Close the electronics case of a bench pump and roof the wet bay in front of it. Measure x from the centreline, y from the module's rear, z from the bench.

- The case is 314 mm wide, runs from y 4 to 315, and its top flanges lie at z 195. M3 threads: on top at x ±100, y 12.5 and 306.5; on each side at y 70 and 250, z 30.
- The top cover's screw wells rest on the lid at z 196 and share the four top threads.
- Side covers begin at x ±158.1.
- Over the bay, a light pipe and its clips occupy x below -131. The top cover's front wall is at y 387.
- A funnel holder hangs under the roof by two 2.9 mm screws at x -35, y 361.5 and 368.5.
- Two fans at the rear move up to 76 m³/h together and need air through the sides.

Solvent may drip in the bay. 2,000 a year.

The side covers leave 1.1 mm beside the case and the wells leave 1 mm above it, so the lid is 1 mm sheet. I choose 304 for the solvent drips. It is laser-cut flat and folded twice into a U that slips over the case, with no mould or press tool to pay for.

The bay's roof is a tongue of the same sheet, so it needs no joint above the fittings; one small hexagonal opening pierces it behind the funnel holder. It runs forward to y 380 and starts at x -128, clear of the light pipe.

Each side has 48 slots of 15 × 3 mm. Together they open about 41 cm², so 76 m³/h enters at roughly 5 m/s. All screw holes are 3.4 mm: four on top, two in each side and two for the funnel holder. The sides end at z 10, well below their screws.

The model, in FreeCAD:

```python
"""Lid."""

import math

import FreeCAD as App
import Part
from FreeCAD import Vector

FUNNEL = (-35, 412, 181)
HOLDER_SCREWS = [(0, -43.5), (0, -50.5)]
T, BEND_R = 1, 1
CASE = 157
REAR = 4
BULKHEAD = 315
CEILING = 195
SLOT, SLOT_PITCH = (15, 3), (16.6, 4.5)
TOP_SCREWS = [(x, y) for x in (-100, 100) for y in (REAR + 8.5, BULKHEAD - 8.5)]
ROOF_X, ROOF_Y, ROOF_EYE = (-128, 154), 380, (-46, 345)  # the lid's tongue over the wet bay
LID_SCREWS = [(s, y, 30) for s in (-1, 1) for y in (70, 250)]


def block(x, y, z):
    return Part.makeBox(x[1] - x[0], y[1] - y[0], z[1] - z[0], Vector(x[0], y[0], z[0]))


def rounded_block(side, top, radius):
    """Block across the case, its two long top edges rounded."""
    body = block((-side, side), (REAR, BULKHEAD), (10, top))
    edges = [
        e for e in body.Edges
        if abs(e.CenterOfMass.z - top) < 0.01 and abs(abs(e.CenterOfMass.x) - side) < 0.01
    ]
    return body.makeFillet(radius, edges)


def slot_cutter(y, z, size, depth):
    """Slot lying along y, cutting through both sides."""
    r = size[1] / 2
    h = size[0] / 2 - r
    a, b = Vector(-depth, y - h, z - r), Vector(-depth, y + h, z - r)
    c, d = Vector(-depth, y + h, z + r), Vector(-depth, y - h, z + r)
    wire = Part.Wire([
        Part.LineSegment(a, b).toShape(),
        Part.Arc(b, Vector(-depth, y + h + r, z), c).toShape(),
        Part.LineSegment(c, d).toShape(),
        Part.Arc(d, Vector(-depth, y - h - r, z), a).toShape(),
    ])
    return Part.Face(wire).extrude(Vector(2 * depth, 0, 0))


# folded sheet
lid = rounded_block(CASE + T, CEILING + T, BEND_R + T).cut(rounded_block(CASE, CEILING, BEND_R))
lid = lid.fuse(block(ROOF_X, (BULKHEAD, ROOF_Y), (CEILING, CEILING + T))).removeSplitter()

cutters = [
    Part.makeCylinder(3.4 / 2, 2 * (CASE + T), Vector(-CASE - T, y, z), Vector(1, 0, 0))
    for s, y, z in LID_SCREWS if s > 0
]

corners = [
    Vector(
        ROOF_EYE[0] + 7 * math.cos(math.radians(60 * k)),
        ROOF_EYE[1] + 7 * math.sin(math.radians(60 * k)),
        CEILING,
    )
    for k in range(6)
]
eye = Part.Face(Part.makePolygon(corners + corners[:1])).extrude(Vector(0, 0, T))
cutters.append(eye.makeFillet(1, [e for e in eye.Edges if e.BoundBox.ZLength > T / 2]))

cutters += [
    Part.makeCylinder(3.4 / 2, T, Vector(x, y, CEILING))
    for x, y in TOP_SCREWS + [(FUNNEL[0] + x, FUNNEL[1] + y) for x, y in HOLDER_SCREWS]
]

cutters += [
    slot_cutter(200 + SLOT_PITCH[0] * k, 70 + 6 * row, SLOT, CASE + 2 * T)
    for k in range(4) for row in range(12)
]  # air inlet

result = lid.cut(cutters)
Part.show(result)
```
